- Joins a lifting eye to the deck of a 70 kg underwater vehicle, and holds the upright thruster below that eye.
- Datum: deck top, on the thruster's axis; x runs across.
- Eye: M12, shank 20.5 long, pulled upward with 2,130 N. Its seat should be about level with the cover's top, at z 122; the cover has a 176 mm round opening here.
- Deck: 196 mm hole round the axis; M8 bolts come up at x ±115, ±160 and ±205.
- Thruster: 78 mm round, top of its cable elbow at z 77. Two flats 75 apart have M6 threads at z -50 and -34, on the middle line. It pushes 115 N either way.
- A 50 mm foam slab covers the deck. It is open out to x ±105 here, and can be pocketed from below.
- Salt water; 40 needed a year.

The eye has to stand over the thruster, so the beam is an arch with a wing on each side, cut in one profile from 25 mm plate. Milling suits 40 a year and needs no welds; hard anodising protects it.

The arch is 84 mm wide inside, 3 mm clear of the housing each side, and its crown starts at z 85, 8 mm above the elbow. The crown is 32 deep and tapped through for the eye, with its top at z 117. At 136 mm wide it passes the cover's opening.

If three bolts a side share the pull evenly, the crown sees 1,065 N × 160 mm = 170 N m. Beside the M12 hole 13 × 32 mm remains, so the stress is 77 MPa, under a third of yield.

The wings are 25 high, half the foam's thickness, and tapped M8. Below the deck two 7 mm cheeks reach down to the flats, with 0.05 mm of play a side.

The part in build123d (millimetres):

```python
"""Lift beam. Drawn flat, with the vehicle's height along y, counted from the frame's underside: the deck top is at y 365.
The thruster's axis is at x 0, in the middle of the plate's thickness (z 12.5)."""

from typing import NamedTuple
from build123d import *

X, Y, Z = Vector(1, 0, 0), Vector(0, 1, 0), Vector(0, 0, 1)
SIDES = (-1, 1)  # starboard, port
PITCH = {3: 0.5, 4: 0.7, 5: 0.8, 6: 1, 8: 1.25, 10: 1.5, 12: 1.75}  # ISO coarse threads
CLEAR = {3: 3.4, 4: 4.5, 5: 5.5, 6: 6.6, 8: 9}


class Drilled(NamedTuple):
    """A hole from its mouth. With a tapped depth, d is the thread's diameter."""
    at: tuple
    along: tuple
    d: float
    depth: float
    tapped: float = 0
    pitch: float = 0
    sink: float = 0
    reamed: bool = False


def both_sides(half):
    """An outline from its port half."""
    return half + [(-x, *rest) for x, *rest in reversed(half)]


PLATE = 20  # all frame plates, saddles and clamps
DECK_Z = 345  # underside
DECK_TOP = DECK_Z + PLATE
VERTICAL_Y, VERTICAL_Z = -70, 248
BEAM_T, BEAM_HALF, BEAM_TOP, ARCH_IN, ARCH_OUT, ARCH_UNDER, ARCH_TOP = 25, 220, 390, 42, 68, 450, 482
BEAM_BOLTS = both_sides([(x, VERTICAL_Y) for x in (115, 160, 205)])
EYE_D = 12
FLATS = 75
MOUNT_Z = 75
MOUNT_L = 40
MOUNT_PITCH = 16
MOUNT_SCREWS = [(side, MOUNT_Z + end * MOUNT_PITCH / 2) for side in SIDES for end in SIDES]
FORK_IN = FLATS / 2 + 0.05
FORK_T = 7


def rounded(corners, plane=Plane.XY):
    """A polygon through (x, y, radius) corners."""
    with BuildSketch(plane) as shape:
        Polygon(*[c[:2] for c in corners], align=None)
        for x, y, radius in corners:
            if radius:
                fillet(shape.vertices().sort_by_distance((x, y, 0))[0], radius)
    return shape.sketch


def cutters(holes):
    """The room that drills, taps and countersinks leave."""
    out = []
    for hole in holes:
        start = Plane(Vector(hole.at), z_dir=Vector(hole.along))
        core = hole.d - (hole.pitch or PITCH[hole.d]) if hole.tapped else hole.d
        if hole.depth > hole.tapped:
            out.append(Solid.make_cylinder(core / 2, hole.depth, start))
        if hole.tapped:
            out.append(Solid.make_cylinder(hole.d / 2, hole.tapped, start))
        if hole.sink:
            out.append(Solid.make_cone(hole.sink / 2, core / 2 - 0.1, (hole.sink - core) / 2 + 0.1, start))
    return out


BEAM_HOLES = ([Drilled((x, DECK_TOP, BEAM_T / 2), Y, 8, BEAM_TOP - DECK_TOP, BEAM_TOP - DECK_TOP) for x, _ in BEAM_BOLTS]
              + [Drilled((0, ARCH_TOP, BEAM_T / 2), -Y, EYE_D, ARCH_TOP - ARCH_UNDER, ARCH_TOP - ARCH_UNDER)]
              + [Drilled((side * (FORK_IN + FORK_T), VERTICAL_Z + z, BEAM_T / 2), -X * side, CLEAR[6], FORK_T) for side, z in MOUNT_SCREWS])

low, high, cheek = VERTICAL_Z + MOUNT_Z - MOUNT_L / 2, VERTICAL_Z + MOUNT_Z + MOUNT_L / 2, FORK_IN + FORK_T
inside = [(ARCH_IN, ARCH_UNDER, 12), (ARCH_IN, high + 3, 7), (FORK_IN, high, 0), (FORK_IN, low, 1)]
outside = [(cheek, low, 3), (cheek, high - 2, 7), (ARCH_OUT, DECK_TOP, 7), (BEAM_HALF, DECK_TOP, 2), (BEAM_HALF, BEAM_TOP, 5), (ARCH_OUT, BEAM_TOP, 30), (ARCH_OUT, ARCH_TOP, 40)]
with BuildPart() as beam:
    extrude(rounded(both_sides(inside + outside)), BEAM_T, dir=Z)
    for cutter in cutters(BEAM_HOLES):
        add(cutter, mode=Mode.SUBTRACT)

result = beam.part
```
